This part joins the oil vessel of a small brass lamp to the posts that guard its glass. Heights are from its underside.

- The vessel screws in from below until its 53 mm shoulder meets the underside. Its M40 x 1 thread then lies from 1.5 to 5.5 mm up. Owners do this by feel, so it should start square.
- A ring that clamps the glass, also M40 x 1, goes in from below first. It works from 7.6 to 12.6 mm up, and a 38.5 mm lip on it reaches 14.6 mm.
- Five posts stand on top, equally spaced on a 23.4 mm radius. Each is 4 mm thick with a 3.2 mm spigot below, and must be fixed for good with nothing proud of the underside.
- A 3 N m twist passes from vessel to posts.
- Largest diameter 58 mm. Polished brass look; 2,000 a year.

Both threaded neighbours enter from below at the same diameter, so one M40 x 1 thread serves them. It runs from 1.5 mm up to the top of a 15 mm collar, which covers the clamping ring's lip.

Below the thread, a plain mouth of 40.4 mm centres the vessel within 0.2 mm before the threads meet.

The collar is 42.5 mm outside, which clears the posts by 0.15 mm. Its wall is only 1.25 mm, but 3 N m shears it with 3000 / (2π x 20.6² x 1.25) = 0.9 MPa.

The posts stand on a flange, 54.5 mm across and 2.5 mm thick. Its 3.3 mm holes are countersunk to 5 mm below, so that the spigots can be riveted over flush and the vessel's shoulder still seats.

I turn it from thick C360 brass tube, which saves boring out a bar, then drill and polish it.

The model, in OpenSCAD:

```openscad
// Bottom ring.

$fn = 96;

EDGE = 0.3;  // break on turned edges
FRAME_THREAD = 40;
FLANGE_D = 54.5;
FLANGE_T = 2.5;
FLANGE_R = 0.6;
COLLAR_D = 42.5;
COLLAR_H = 15;
MOUTH_D = 40.4;  // centres the vessel before the thread catches
MOUTH_H = 1.5;
PILLARS = 5;
PILLAR_AT = 23.4;
PILLAR_TURN = -115;
TENON_HOLE = 3.3;
PEEN_D = 5;
eps = 0.01;

module ring() {
    rotate_extrude()
        polygon(concat(
            [
                [MOUTH_D / 2, 0],
                [FLANGE_D / 2 - EDGE, 0],
                [FLANGE_D / 2, EDGE]
            ],
            [for (a = [0 : 5 : 90])
                [FLANGE_D / 2 - FLANGE_R + FLANGE_R * cos(a),
                 FLANGE_T - FLANGE_R + FLANGE_R * sin(a)]],
            [
                [COLLAR_D / 2, FLANGE_T],
                [COLLAR_D / 2, COLLAR_H - EDGE],
                [COLLAR_D / 2 - EDGE, COLLAR_H],
                [FRAME_THREAD / 2, COLLAR_H],
                [FRAME_THREAD / 2, MOUTH_H],
                [MOUTH_D / 2, MOUTH_H]
            ]
        ));
}

module tenon_hole() {
    translate([0, 0, -eps]) {
        cylinder(d = TENON_HOLE, h = FLANGE_T + 2 * eps);
        // 90 degree countersink
        cylinder(r1 = PEEN_D / 2 + eps, r2 = 0, h = PEEN_D / 2 + eps);
    }
}

difference() {
    ring();
    for (i = [0 : PILLARS - 1])
        rotate(PILLAR_TURN + i * 360 / PILLARS)
            translate([PILLAR_AT, 0, 0])
                tenon_hole();
}
```
